Each side of a robot's base ends in a black rim with a shallow recess. A light-coloured cover is wanted there, which hides the screws and comes off without tools.

In the side view, y runs along the robot and z up from the ground:
- The recess is 2.5 mm deep with a flat floor. Its outline is a flat lower edge at z = 27.7, two arcs of radius 50.3 about y = ±75, z = 78, and a crown of radius 132.2 about z = 45.1.
- Steel screw heads lie 4 mm below that floor, in 9 mm holes at y = ±109, z = 102 and at y = 0, z = 128.
- At the middle of the lower edge the floor has a window, 20 mm wide and 12 high.
- A knock of 150 N may land at y = 0, z = 128.
- The cover is wiped clean and seen from close by.
- Yearly need: 1,600.

White acrylic sheet brings its own gloss and colour, so laser cutting is the only step and no tool is needed.

The outline follows the recess with 0.3 mm of clearance all round, enough for cut and moulding tolerances without a visible gap. The sheet is 3 mm thick and stands 0.5 mm proud of the rim. It lies flat on the recess's floor, so a knock presses it against the rim instead of bending it.

The back stays plain. Small magnets can be bonded to it opposite the three steel screw heads, and the face then shows no fixings.

For removal, the lower edge has a notch 18 mm wide and 5 deep. It lies over the rim's window, whose upper 7 mm reach behind the panel, so a fingernail can hook in and pull. The shape is symmetrical, and one cut part fits both sides.

CAD program (CadQuery, mm):

```python
"""Side panel, drawn flat: x runs along the robot (the side view's y), y is the height above the ground (its z), and the back lies at z = 0."""

import cadquery as cq

BELLY_Z, TOP_Z = 18, 187
FLANK_R, FLANK_Y = 60, 75
SIDE_PANEL_T, SIDE_PANEL_INSET = 3, 10
PRY_NOTCH = (18, 5)
FLANK_Z = BELLY_Z + FLANK_R
RISE = TOP_Z - FLANK_Z - FLANK_R
CROWN_R = FLANK_R + (FLANK_Y**2 + RISE**2) / (2 * RISE)
CROWN_Z = TOP_Z - CROWN_R


def barrel_outline(inset=0):
    flank, reach = FLANK_R - inset, (CROWN_R - inset) / (CROWN_R - FLANK_R)
    y, z = FLANK_Y * reach, CROWN_Z + (FLANK_Z - CROWN_Z) * reach
    return (
        cq.Workplane("XY")
        .moveTo(y, z)
        .threePointArc((0, TOP_Z - inset), (-y, z))
        .threePointArc((-FLANK_Y - flank, FLANK_Z), (-FLANK_Y, BELLY_Z + inset))
        .lineTo(FLANK_Y, BELLY_Z + inset)
        .threePointArc((FLANK_Y + flank, FLANK_Z), (y, z))
        .close()
    )


notch = (
    cq.Workplane("XY", origin=(0, BELLY_Z + SIDE_PANEL_INSET, 0))
    .rect(PRY_NOTCH[0], 2 * PRY_NOTCH[1])
    .extrude(SIDE_PANEL_T)
    .edges("|Z")
    .fillet(3)
)

panel = barrel_outline(SIDE_PANEL_INSET).extrude(SIDE_PANEL_T).cut(notch)

result = panel
```
